A cabinet door has a limp perforated skin, 0.8 mm thick, and gets its stiffness from a strip along each upright edge. The door turns about an axis in its left strip, 10 mm from the cabinet's side and front faces. Positions are from that axis.
- Length: 1911.5 mm, between two steel end plates.
- Each end takes an M5 screw on the axis, and an M4 screw 6 mm toward the door's middle and 7 mm behind.
- Skin: rear face 6.2 mm in front of the axis, with an unperforated margin from 9 to 23 mm toward the middle.
- The post's face is 17 mm behind. The strip must clear it through 130°, and stay within the cabinet's width up to 90°.
- The door is held shut only by a lock at the top and a magnet at the bottom, so it must resist twisting.
- A 2.9 mm tapping screw holds an earth blade on the inward side, 163.5 mm from one end.
- Two doors, left and right edges: 2,000 a year.

Twisting decides the section: it must be a closed tube, because an open one would let the door wind up between lock and magnet. At 2,000 x 1.91 m = 3.8 km a year, an extrusion die pays. The strip is 6063-T6 with 1.8 mm walls, sawn, drilled, tapped and powder coated.

It is 20 mm wide and 24 mm deep. The half-round nose has a 10 mm radius about the axis, so it stays within the cabinet's width as it turns. The rear corners are rounded to 3 mm and sweep 16 mm, which clears the post by 1 mm. Square ones would sweep 17.2 mm and hit it.

A fin stands out 12 mm behind the skin's plain margin and is bonded to it.

Both screw ports open into the hollow, so the die needs only one core. They are tapped 14 mm deep at both ends, so the strip turned upside down fits the other edge.

The part in FreeCAD (millimetres):

```python
"""Door stile."""

import math
import FreeCAD as App
import Part
from FreeCAD import Vector

DEPTH = 1070
HEIGHT = 2004
FRONT_Y = -DEPTH / 2
DECK_Z = 72
POST_W = 20
DOOR_T = 0.8
DOOR_Y = -532
STILE_W, STILE_D, STILE_R = POST_W, 24, 3  # the door's edge strips, with a half-round nose
STILE_T, STILE_FIN, STILE_BLEND, PORT_MOUTH = 1.8, 12, 0.5, 0.55  # an extruded tube with a fin behind the skin
STILE_BACK = STILE_D - STILE_W / 2  # from the nose's axis
HINGE_Y = FRONT_Y + STILE_W / 2
SKIN_BACK = DOOR_Y + DOOR_T - HINGE_Y
PIN_PORT, SCREW_PORT, PORT_DEPTH = ((0, 0), 5, 4.2), ((-6, 7), 4, 3.3), 14  # the strips' screw ports: place, thread and core
LEAF_T, LEAF_GAP, THRUST_WASHER = 5, 1.5, (8.4, 16, 1)  # each post has a leaf at its foot and at its head
STIFFENER_T = 4
STIFFENER_ZS = (DECK_Z + LEAF_T + THRUST_WASHER[2], HEIGHT - LEAF_T - LEAF_GAP)  # their outer faces
STILE_Z, STILE_L = STIFFENER_ZS[0] + STIFFENER_T, STIFFENER_ZS[1] - STIFFENER_ZS[0] - 2 * STIFFENER_T
BOND_DOOR = (-524, 1840)
TAB_EYE_Y = 10
TAB_PILOT = 2.3
TAB_HOLE = (BOND_DOOR[0] - HINGE_Y, STILE_Z + STILE_L / 2 - BOND_DOOR[1] + TAB_EYE_Y)
TIGHT = 0.03  # points and lengths that differ by less count as equal


def is_sharp(corner, edges):
    first, second = [
        edge.tangentAt(end)
        for edge in edges
        for end in (edge.FirstParameter, edge.LastParameter)
        if (edge.valueAt(end) - corner).Length < TIGHT
    ]
    return first.cross(second).Length > 0.1


def leg(r, a):
    """The other coordinate of a point on a circle."""
    return math.sqrt(r**2 - a**2)


def outline(start, *steps):
    """A closed wire. A step is the end of a line, or a point on an arc and the arc's end."""
    edges = []
    here = Vector(*start)
    for step in steps:
        points = [Vector(x, y, 0) for x, y in step]
        if len(points) == 1:
            edges.append(Part.LineSegment(here, points[0]).toShape())
        else:
            edges.append(Part.Arc(here, points[0], points[1]).toShape())
        here = points[-1]
    return Part.Wire(edges)


def stile_section():
    """The right edge strip. It is closed, so that the door doesn't twist between its lock and its magnet."""
    diagonal = math.sqrt(0.5)

    r = STILE_W / 2
    bulge = STILE_R * (1 - diagonal)
    fin_top = SKIN_BACK + STILE_T
    outside = outline(
        (r, 0, 0),
        [(r, STILE_BACK - STILE_R)],
        [(r - bulge, STILE_BACK - bulge), (r - STILE_R, STILE_BACK)],
        [(-r + STILE_R, STILE_BACK)],
        [(-r + bulge, STILE_BACK - bulge), (-r, STILE_BACK - STILE_R)],
        [(-r, 0)],
        [(-leg(r, fin_top / 2), fin_top / 2), (-leg(r, fin_top), fin_top)],
        [(-r - STILE_FIN, fin_top)],
        [(-r - STILE_FIN, SKIN_BACK)],
        [(-leg(r, SKIN_BACK), SKIN_BACK)],
        [(0, -r), (r, 0)],
    )

    r = STILE_W / 2 - STILE_T
    top = STILE_BACK - STILE_T
    rib = STILE_T / 2
    pin = PIN_PORT[2] / 2
    pin_boss = pin + STILE_T
    pin_mouth = PORT_MOUTH * pin
    x, y = SCREW_PORT[0]
    screw = SCREW_PORT[2] / 2
    boss = screw + STILE_T
    mouth = PORT_MOUTH * screw
    hollow = outline(
        (r, 0, 0),
        [(r, top)],
        [(x + boss, top)],
        # the screw port
        [(x + boss, y + mouth)],
        [(x + leg(screw, mouth), y + mouth)],
        [(x - screw, y), (x + leg(screw, mouth), y - mouth)],
        [(x + leg(boss, mouth), y - mouth)],
        [(x + boss * diagonal, y - boss * diagonal), (x, y - boss)],
        [(-r, y - boss)],
        [(-r, 0)],
        [(-r * diagonal, -r * diagonal), (-rib, -leg(r, rib))],
        # the pin port, on its rib
        [(-rib, -leg(pin_boss, rib))],
        [(-pin_boss, 0), (-pin_mouth, leg(pin_boss, pin_mouth))],
        [(-pin_mouth, leg(pin, pin_mouth))],
        [(0, -pin), (pin_mouth, leg(pin, pin_mouth))],
        [(pin_mouth, leg(pin_boss, pin_mouth))],
        [(pin_boss, 0), (rib, -leg(pin_boss, rib))],
        [(rib, -leg(r, rib))],
        [(r * diagonal, -r * diagonal), (r, 0)],
    )
    return outside, hollow


def make_door_stile():
    """Upside down, it is the left one."""
    section = stile_section()
    foot = Vector(0, 0, -STILE_L / 2)
    outside, hollow = [Part.Face(wire).translated(foot).extrude(Vector(0, 0, STILE_L)) for wire in section]
    stile = outside.cut(hollow).Solids[0]

    section_edges = section[0].Edges + section[1].Edges
    corners = []
    for edge in stile.Edges:
        if abs(edge.Length - STILE_L) < TIGHT:
            middle = edge.CenterOfMass
            if is_sharp(Vector(middle.x, middle.y, 0), section_edges):
                corners.append(edge)
    stile = stile.makeFillet(STILE_BLEND, corners)

    tools = []
    for ((x, y), d, _), opens in ((PIN_PORT, 90), (SCREW_PORT, 0)):
        for z in (-STILE_L / 2, STILE_L / 2):
            thread = Part.makeCylinder(d / 2, 2 * PORT_DEPTH, Vector(x, y, z - PORT_DEPTH))
            thread.rotate(Vector(x, y, z), Vector(0, 0, 1), opens)  # the seam lies in the port's mouth
            tools.append(thread)
    reach = 1.5 * STILE_T
    tools.append(
        Part.makeCylinder(TAB_PILOT / 2, 2 * reach, Vector(-STILE_W / 2 - reach, *TAB_HOLE), Vector(1, 0, 0))
    )
    for tool in tools:
        stile = stile.cut(tool)
    return stile


result = make_door_stile()
Part.show(result)
```
